Once a safety valve has been set on the test rig, its adjusting screw must stay where it is through years of knocks in a van. Please design the nut that jams it.

The screw is M10 x 0.75 and stands 4 mm out of the valve body's top face. Its upper 2 mm has spanner flats and must stay free, because the tester holds the screw there while he tightens. The body's top is 13 mm round. A dust cap slides down over everything afterwards, and at this height its bore has narrowed to about 13.5 mm. The spring behind the screw pushes with about 22 N. We build 5,000 valves a year, and they see rain and salt.

The screw leaves just 2 mm of height, so the nut is 2 mm thick. At a 0.75 mm pitch that is still more than two and a half threads, plenty for jamming a screw that carries about 22 N.

A hexagon 12 mm across flats is a standard spanner size, but the tester needs a flat spanner at most 2 mm thick: an ordinary one is about 5 mm thick and would cover the screw's flats, which he holds at the same time. The hexagon's corners would measure 13.9 mm and foul the dust cap. I turn them down to 13 mm, level with the body below, which leaves about 0.2 mm a side under the cap and still enough flat for the spanner.

It is tapped and parted off 12 mm hexagon bar in brass C360, which cuts cleanly and doesn't rust.

CAD program (FreeCAD, mm):

```python
"""Lock nut."""

import math
import FreeCAD as App
import Part
from FreeCAD import Vector

SV_TOP_D = 13
SV_THREAD_D = 10
LOCK_FLATS = 12
LOCK_T = 2

# A hexagon for a spanner, with corners on the x axis
corner_r = LOCK_FLATS / math.cos(math.pi / 6) / 2
corners = [
    Vector(
        corner_r * math.cos(i * math.pi / 3),
        corner_r * math.sin(i * math.pi / 3),
        0,
    )
    for i in range(6)
]
hexagon = Part.Face(Part.makePolygon(corners + [corners[0]]))
nut = hexagon.extrude(Vector(0, 0, LOCK_T))

# Turned 30 degrees to keep the cylinder's seam off the rounded corners
top = Part.makeCylinder(SV_TOP_D / 2, LOCK_T)
top.rotate(Vector(0, 0, 0), Vector(0, 0, 1), 30)

nut = nut.common(top)
nut = nut.cut(Part.makeCylinder(SV_THREAD_D / 2, LOCK_T))

result = nut
Part.show(result)
```
